- One-way door in the dust box of a robot vacuum: shut while the robot cleans, open while a station sucks the box empty.
- Datum: centre of the opening in a flat, upright wall.
- Opening: 36 mm wide, 15 mm high, corners of 3 mm radius.
- Clamp: three ribs at 0 and ±14 mm across, starting 9.8 mm above the centre, end 1.7 mm from the wall. Glue may be added there.
- Room in front of the wall: 44 mm wide, 19.8 mm deep, down to 10.4 mm below the centre.
- Shut: 8 kPa pulls it against the opening. Open: the station's suction, 13 kPa at most, should swing it out by about 50°.
- Fine dust, hair, some damp; thousands of cycles.
- Yearly need: 100,000.

A hinge with a spring would collect hair, so the flap is its own hinge: one piece of EPDM sheet, clamped along its top and bending just below. EPDM stays flexible with age and damp. A flat outline is cheapest cut from sheet with a steel-rule die.

- It measures 41 x 22 mm. That covers the opening by 2.5 mm at the sides and 2.2 mm below, and leaves about 2.5 mm of height under the ribs.
- Thickness is 2 mm, set by the 8 kPa. Across the 15 mm height the rubber sags about 1.6 mm, as a simple strip with a modulus of 5 MPa. At 1 mm it would sag eight times as much and be drawn into the opening.
- The ribs squeeze it by 0.3 mm, and glue keeps it in place.
- Corners are rounded by 2 mm.

Whether the station opens it fully is to be tested.

The model, in CadQuery:

```python
"""Emptying flap. The origin is the middle of its lower edge, 9.7 mm below the opening's centre; y runs up, and z runs toward the wall, which the face at z = 2 touches."""

import cadquery as cq

DOOR_T = 2
PORT_W = 38

DOOR_FLAP = (PORT_W + 3, 22)
thickness = DOOR_T

result = (
    cq.Workplane("XY")
    .box(*DOOR_FLAP, thickness, centered=(True, False, False))
    .edges("|Z")
    .fillet(2)
)
```
